- Fixes a small round air cylinder to the end of a bar that runs above it, parallel to its axis.
- Datum: the cylinder's axis and the bar's end face.
- Cylinder: its shoulder, Ø19, lies in the plane of the bar's end face. In front of it stands a threaded nose M10 x 1, 8 long, with a nut 5 thick.
- Bar: 20 wide and 6 high, its centre line 22.2 above the axis. Two M3 threads, 11 apart, run 6 deep into its end.
- Load: the cylinder pushes with 121 N and pulls with 109 N, many times a day.
- The cylinder must stay square to the bar's end face.
- Stands in a clean room without paint or zinc; 120 a year.

Shoulder and bar end lie in one plane, so a flat plate joins them and keeps the cylinder square without any bend. The nose sets its thickness: 8 long less a 5 mm nut leaves 3.

That is strong enough. When the cylinder pulls, 109 N at 22.2 bends the plate with 2.4 N m along the screw line. There the two Ø3.4 holes leave 13.2 x 3, and 2,420 / 19.8 mm³ gives 122 MPa, below the yield of 304.

The plate is as wide as the bar, 20, and flush with its top. It ends 11 below the axis, 1.5 past the cylinder's shoulder. The nose passes through a Ø10.2 hole. Laser cutting from 3 mm sheet gives the outline and that hole; the small screw holes are drilled. The corners are rounded by 1.

The model, in build123d:

```python
"""Nose plate."""

import math
from build123d import *

CLEAR = {2: 2.4, 3: 3.4, 4: 4.5, 5: 5.5, 6: 6.6, 8: 9}
LIFT_Z = 150
DRIVE_Z = 123
ROCKER_T = 6
ROCKER_W = 20
SLIDE_PLAY = 0.2
SLIDE_WASHER_T = 1.6
ROCKER_Z = LIFT_Z - SLIDE_PLAY - SLIDE_WASHER_T - ROCKER_T
NOSE_T = 3
NOSE_SCREWS = 11


def circle(d, count, start=0, at=(0, 0)):
    turns = [math.radians(start + 360 * k / count) for k in range(count)]
    return [(at[0] + d / 2 * math.cos(a), at[1] + d / 2 * math.sin(a)) for a in turns]


top, below = ROCKER_Z + ROCKER_T - DRIVE_Z, 11
with BuildPart() as plate:
    with BuildSketch() as outline:
        with Locations((0, (top - below) / 2)):
            Rectangle(ROCKER_W, top + below)
        fillet(outline.vertices(), 1)
        Circle(5.1, mode=Mode.SUBTRACT)
        with Locations(*circle(NOSE_SCREWS, 2, 0, (0, top - ROCKER_T / 2))):
            Circle(CLEAR[3] / 2, mode=Mode.SUBTRACT)
    extrude(amount=NOSE_T)

result = plate.part
```
